- Grips wet grass for a 15.3 kg robotic mower's drive wheel, without air. Depots replace it when worn.
- The axle runs 133 mm above the ground.
- Axial datum: the wheel's outer flange face, Ø214. Behind it the wheel body stays within that diameter.
- Eight Ø10.6 posts of the wheel cover stand on this face, on a 96.5 mm radius.
- The cover's rim, Ø218 outside and 3 mm wide, ends 4.25 mm above the face. Inside it, 6 mm of height is free.
- A fixed mud scraper stands 46 mm behind the face; the wheel arch starts at 139 mm radius.
- Load: 75 N, at worst 150 N. Torque: 15 N m peak.
- Mud, sun, frost. Quantity: 6,000 a year.

Wear, weather and grip point to solid EPDM, pressed in a mould that parts between the two rows of lugs.

The tyre is a tread band on a 5 mm web. The web lies on the flange, and the cover's rim squeezes it to 4.25 mm over the flange's outer millimetre. Eight 11.2 mm holes fit over the posts. At 15 N m they share 15 / 0.0965 = 155 N, about 19 N each, so grip doesn't depend on friction alone. Taking off the cover frees the tyre.

The band is 53 mm wide and 14 mm thick under 5 mm lugs. Its inner side is open and stands 7 mm clear of the wheel body, so it flexes and throws off mud. It ends 43 mm behind the flange face, short of the scraper.

Each row has 28 lugs, and the rows are offset by half a pitch so that one row bites between the lugs of the other.

CAD program (CadQuery, mm):

```python
"""Tyre. Open on its inner side, so that the tread flexes and sheds mud.

z runs outward along the axle; the wheel's flange face lies at z = 76 (WEB_AT).
"""

import cadquery as cq

TYRE_AT = 33
WEB_AT = 76
WHEEL_R, TYRE_WIDE, TREAD_DEEP, TYRE_BAND, TYRE_WEB, TREAD_COUNT = 133, 53, 5, 14, 5, 28
DISH_R = 87
COVER_R = 109
COVER_SCREW_R = 96.5

face, band, web = TYRE_AT + TYRE_WIDE, WHEEL_R - TREAD_DEEP - TYRE_BAND, WEB_AT + TYRE_WEB

scallop = (
    cq.Workplane("YZ", origin=(WHEEL_R - TREAD_DEEP, 0, 0))
    .polyline([(-12, -1), (12, -1), (7.5, 24.5), (-7.5, 24.5)])
    .close()
    .extrude(TREAD_DEEP + 1)
    .edges("|X and >Z")
    .fillet(5)
)
inner = scallop.translate((0, 0, TYRE_AT))
outer = (
    scallop.rotate((0, 0, 0), (1, 0, 0), 180)
    .rotate((0, 0, 0), (0, 0, 1), 180 / TREAD_COUNT)
    .translate((0, 0, face))
)
around = cq.Workplane("XY").polarArray(0, 0, 360, TREAD_COUNT)

screws = (
    cq.Workplane("XY", origin=(0, 0, WEB_AT))
    .polarArray(COVER_SCREW_R, 90, 360, 8)
    .circle(11.2 / 2)
    .extrude(TYRE_WEB)
)

tyre = (
    cq.Workplane("XZ")
    .polyline([
        (band + 1, TYRE_AT),
        (WHEEL_R, TYRE_AT),
        (WHEEL_R, face - 2),
        (WHEEL_R - 6, face),
        (COVER_R + 7, face),
        (COVER_R + 3, web),
        (DISH_R + 1, web),
        (DISH_R + 1, WEB_AT),
        (band - 2, WEB_AT),
        (band, WEB_AT - 2),
    ])
    .close()
    .revolve(360, (0, 0, 0), (0, 1, 0))
    .cut(around.eachpoint(lambda loc: inner.val().moved(loc)))
    .cut(around.eachpoint(lambda loc: outer.val().moved(loc)))
    .cut(screws)
)

result = tyre
```
